The inner half of a toy dog's front right leg joins the leg to the body. Datum: the floor, midway between the wheels; x to the dog's left, y aft, z up.

- Two body shells close on it from above and below. Their flank runs from x -22.1 to -25.1, with a hexagonal hole 13.1 across flats at y -35, z 62.
- Inside, there is room for 18 x 19.5, to x -19.1. A screw boss ends at x -16.6, y -41.2, z 62.
- The outer half meets it at x -34, with a thigh 30 x 38 and a shin 36 x 47.
- Screws go into bosses at (y, z) (-35.5, 74.6) and (-24.6, 68.6), ending at x -31.4, and (-57, 14), ending at x -28.9.
- The outer half carries a gearbox, which has the last of these bosses and reaches x -27.6. Its motor, 12 wide and 10 thick, has a flat at x -29.7 and runs from (y, z) (-41.7, 44.7) to (-35, 58.1).
- Two 0.9 mm motor leads pass into the body.
- The wheel, at y -54, z 20, may be pulled sideways with 70 N.
- 100,000 a year.

The wheel's pull acts 46 mm from the hexagonal hole, so this joint carries 3.2 N m. A shoulder outside the flank and a 17.6 x 19 x 2.8 mm flange inside turn that into pressure on flat faces, about 205 N at the flange's edge with the pull itself included, and 31 MPa in bending. The hexagon between them stops the leg from turning. Its 7.4 mm bore passes the leads and leaves enough section for about 16 MPa.

A small lug on the flange is screwed to the body's boss and takes up the 0.1 mm of play.

The shell is ABS, 1.6 mm thick, and filled out behind the hexagon. Two ribs run down the leg past the knee. Three sunk wells take the screws from the side that faces the body. The piece is moulded sideways, with slides for the groove behind the flange.

CAD program (CadQuery, mm):

```python
"""Front right inner leg."""

import math
import cadquery as cq

LEG_WALL = 1.6
ROOT = 0.6  # bosses and ribs end this far under the skin
DRAFT, RIB = 1.0, 1.1
CLEAR = 2.6
BOSS = 4.6
WELL = 4.8
WELL_WALL = 1.2
WELL_FLOOR = 1.4
SEAM_Z = 62
HIP_Y = 35
FLANK_X = 25.1
SOCKET_X = 22.1
HIP_PLAY = 0.05
SPIGOT, SPIGOT_BORE, BACKING_X = 13, 7.4, 28.7  # hexagon across flats; the leg's wall is filled out behind it
FLANGE_W, FLANGE_H, FLANGE_R, FLANGE_T = 17.6, 19, 6.5, 2.8
HIP_SCREW_X, HIP_SCREW_AHEAD, HIP_LUG_W, HIP_LUG_T = 16.6, 6.2, 4.8, 2  # a lug on each flange is screwed to the lower torso
LEG_X = 34
LEG = (([(-36, 79.5), (-42, 78), (-46, 73), (-48, 66), (-49.6, 58), (-50.3, 51), (-47, 45), (-40, 41.5), (-33, 42), (-27, 47), (-22.5, 54.5), (-20.3, 63), (-20.7, 70.5), (-24, 76.3), (-29.5, 79)], (-35, 62.5)),
       ([(-45, 53), (-51, 50), (-56.8, 43), (-62.6, 34.5), (-66.8, 25), (-67, 15), (-61.8, 8), (-53, 6.3), (-44, 10), (-37, 18), (-33, 28), (-30.8, 38), (-32, 45), (-37.5, 51)], (-50, 27)))
LEG_HALF = ((8.5, 4.2), (9.6, 2.8))  # height and fullness of thigh and shin
LEG_SCREWS = [(-35.5, 74.6), (-24.6, 68.6)]
LEG_SCREW_X = 30
REGISTER = 0.7
KNEE_RIBS = 8.3  # so far to each side of the gearbox's middle line
AXLE_Y = 54
WHEEL_R = 20
GEARBOX_X, GEARBOX_TILT = 34.7, 26.5
MODULE = 0.4
SMALL_TEETH = 9
BIG_TEETH = 24
OUT_TEETH = 26
THIRD_X = MODULE * (SMALL_TEETH + OUT_TEETH) / 2 + 0.15  # the gears' places along the gearbox, from the wheel's axle up to the motor; 0.15 is room for a pinion's thicker teeth
SECOND_X = THIRD_X + MODULE * (SMALL_TEETH + BIG_TEETH) / 2
CROWN_X = SECOND_X + MODULE * (SMALL_TEETH + BIG_TEETH) / 2
FOOT_SCREW_X = -6.7
COVER_END = -5.8
MOTOR_X = CROWN_X + 7.2
MOTOR_FLATS = 10
UP = cq.Vector(0, 0, 1)
DOWN = cq.Vector(0, 0, -1)
LEFT = cq.Vector(1, 0, 0)
RIGHT = cq.Vector(-1, 0, 0)
AFT = cq.Vector(0, 1, 0)


def slope(degrees):
    return math.tan(math.radians(degrees))


def running(steps):
    """The distance run at the start and after each step."""
    run = [0]
    for step in steps:
        run.append(run[-1] + step)
    return run


def step_at(run, s):
    """The number of the step in which the distance s falls."""
    return min(sum(r <= s for r in run), len(run) - 1) - 1


def evened(rows, count):
    """A closed table at even steps, on a smooth curve through its rows."""
    following = rows[1:] + rows[:1]
    steps = [math.dist(a, b) for a, b in zip(rows, following)]
    rates = [[(v - u) / h for u, v in zip(a, b)] for a, b, h in zip(rows, following, steps)]
    slopes = [[p + (q - p) * steps[k - 1] / (steps[k - 1] + steps[k]) for p, q in zip(rates[k - 1], rates[k])] for k in range(len(steps))]
    slopes += slopes[:1]
    run, out = running(steps), []
    for i in range(count):
        s = run[-1] * i / count
        k = step_at(run, s)
        t, h = (s - run[k]) / steps[k], steps[k]
        out.append([(1 + 2 * t) * (1 - t) ** 2 * a + t * (1 - t) ** 2 * h * p + t * t * (3 - 2 * t) * b + t * t * (t - 1) * h * q
                    for a, b, p, q in zip(rows[k], following[k], slopes[k], slopes[k + 1])])
    return out


def paced(point, count, fine=240):
    """Points at even steps along the curve point(0) to point(1)."""
    spots = [point(k / fine) for k in range(fine + 1)]
    run = running(math.dist(a, b) for a, b in zip(spots, spots[1:]))
    found = []
    for k in range(count + 1):
        s = run[-1] * k / count
        i = step_at(run, s)
        found.append(point((i + (s - run[i]) / (run[i + 1] - run[i])) / fine))
    return found


def middle(ring):
    return sum(ring, cq.Vector()) * (1 / len(ring))


def flattened(ring, normal, shift=0.0):
    centre = middle(ring)
    return [p + normal * (shift - (p - centre).dot(normal)) for p in ring]


def sunk(rings, depth, past=0.0):
    """The rings moved in under their surface by depth; the first runs on by past."""
    if not depth:
        return rings
    count, last = len(rings[0]), len(rings) - 1

    def normal(k, i):
        along = rings[k][(i + 1) % count] - rings[k][i - 1]
        return along.cross(rings[min(k + 1, last)][i] - rings[max(k - 1, 0)][i]).normalized()

    way = math.copysign(1, normal(last // 3, 0).dot(middle(rings[last // 3]) - rings[last // 3][0]))
    out = [[p + normal(k, i) * (way * depth) for i, p in enumerate(ring)] for k, ring in enumerate(rings)]
    for k, near, shift in ((0, 1, past), (last, last - 1, 0)):
        centre = middle(rings[k])
        axis = (rings[k][0] - centre).cross(rings[k][count // 4] - centre).normalized()
        out[k] = flattened(out[k], axis, math.copysign(shift, axis.dot(centre - middle(rings[near]))))
    return out


def skin(rings):
    """A solid lofted through closed splines."""
    splines = [cq.Edge.makeSpline(r, periodic=True, parameters=list(range(len(r) + 1))) for r in rings]
    return cq.Solid.makeLoft([cq.Wire.assembleEdges([s]) for s in splines])


def pillow(outline, crown, high, full, around=28, count=12):
    """Rings of a dome that rises inwards from an outline to its crown, with draft at the rim."""
    rim = evened(outline, around)
    reach = sum(math.dist(p, crown) for p in rim) / around

    def profile(t):
        u, v = math.cos(math.radians(83 * t)), math.sin(math.radians(83 * t))
        r = (u ** full + v ** full) ** (1 / full)
        return (u * reach - v * high * slope(DRAFT)) / r, v * high / r
    return [[cq.Vector(LEG_X - h, crown[0] + (u - crown[0]) * s / reach, crown[1] + (v - crown[1]) * s / reach) for u, v in rim]
            for s, h in paced(profile, count)]


def peg(at, way, d, length, draft=DRAFT):
    """A round boss or hole, d across at its start; it narrows by the draft, or widens if that is negative."""
    if draft:
        return cq.Solid.makeCone(d / 2, d / 2 - length * slope(draft), length, cq.Vector(at), way)
    return cq.Solid.makeCylinder(d / 2, length, cq.Vector(at), way)


def block(at, way, w, l, length, draft=DRAFT):
    """A rib, pad or pocket, w by l at its start (w along x, or along y if it runs along x), drafted like a peg."""
    start, grow = cq.Vector(at), max(-length * slope(draft), 0)
    if grow:
        start, way = start + way * length, way * -1
    plane = cq.Plane(start, AFT if way.x else LEFT, way)
    return cq.Workplane(plane).rect(w + 2 * grow, l + 2 * grow).extrude(length, taper=abs(draft))


def well_wall(head, way, length, rim=0.0):
    """The tube round a sunk screw, whose head bears at that point and looks along way; rim: a ring that takes the mating boss."""
    return peg(head - way * (WELL_FLOOR + rim), way, WELL + 2 * WELL_WALL, length, -0.6)


def hexagon(y, start, end, across):
    """A leg's spigot, from x = start to end."""
    plane = cq.Plane(cq.Vector(start, y, SEAM_Z), AFT, LEFT)
    return cq.Workplane(plane).polygon(6, across / math.cos(math.radians(30))).extrude(end - start)


def hip_plate(x, y, way, thick, grow=0.0, draft=DRAFT):
    """A plate with the outline of a leg's flange."""
    plate = block((x, y, SEAM_Z), way, FLANGE_W + 2 * grow, FLANGE_H + 2 * grow, thick, draft)
    return plate.edges().filter(lambda e: abs(e.tangentAt().x) > 0.5).fillet(FLANGE_R + grow)


def leg(depth=0.0):
    """The inner half of a left leg: thigh and shin meet in the crease of the knee."""
    thigh, shin = [skin(sunk(pillow(*lobe, *half), depth, 0.5 + depth / 4)) for lobe, half in zip(LEG, LEG_HALF)]
    return cq.Workplane(obj=thigh).union(shin)


tilt = math.radians(GEARBOX_TILT)
gearbox = cq.Plane(cq.Vector(GEARBOX_X, -AXLE_Y, WHEEL_R), cq.Vector(0, math.sin(tilt), math.cos(tilt)), LEFT)
heads = [cq.Vector(LEG_SCREW_X, y, z) for y, z in LEG_SCREWS]
heads.append(gearbox.toWorldCoords((FOOT_SCREW_X, 0, COVER_END - WELL_FLOOR)))

y, flange = -HIP_Y, SOCKET_X - 2 * HIP_PLAY
knee_ribs = [block((33.3, side * KNEE_RIBS, LEG_X - 0.3 - GEARBOX_X), DOWN, 36.6, RIB, 10, -0.55) for side in (1, -1)]
motor_rib = block((MOTOR_X + 10, 0, -(MOTOR_FLATS / 2 + 0.1)), DOWN, 1.1, 7, 8, -DRAFT)

shell = leg().cut(leg(LEG_WALL))

# bosses and ribs
inside = leg(ROOT)
parts = [well_wall(head, RIGHT, 9, REGISTER) for head in heads]
parts.append(peg((BACKING_X, y, SEAM_Z), RIGHT, FLANGE_H + 4, 4, -30))
parts += [rib.val().moved(cq.Location(gearbox)) for rib in (*knee_ribs, motor_rib)]
for part in parts:
    shell = shell.union(inside.intersect(part))

# hip
shell = (
    shell
    .union(hip_plate(FLANK_X, y, LEFT, 2, 0.6, -3))
    .union(hexagon(y, flange, FLANK_X, SPIGOT))
    .union(hip_plate(flange, y, RIGHT, FLANGE_T))
    .union(block((flange - FLANGE_T, y - HIP_SCREW_AHEAD, SEAM_Z + HIP_LUG_T / 2), RIGHT, HIP_LUG_W, HIP_LUG_T,
                 flange - FLANGE_T - HIP_SCREW_X + HIP_LUG_W / 2, 0.55))
    .cut(peg((flange - FLANGE_T, y, SEAM_Z), LEFT, SPIGOT_BORE, 10, -1.5))
    .cut(peg((HIP_SCREW_X, y - HIP_SCREW_AHEAD, SEAM_Z - 0.5), UP, CLEAR, HIP_LUG_T + 1, 0))
)

# screw wells
for head in heads:
    shell = (
        shell
        .cut(peg(head, RIGHT, WELL, 8, -0.6))
        .cut(peg(head, LEFT, CLEAR, WELL_FLOOR + 0.5, 0))
        .cut(peg(head + LEFT * WELL_FLOOR, LEFT, BOSS + 0.3, 1, -5))
    )

result = shell.mirror("YZ")
```
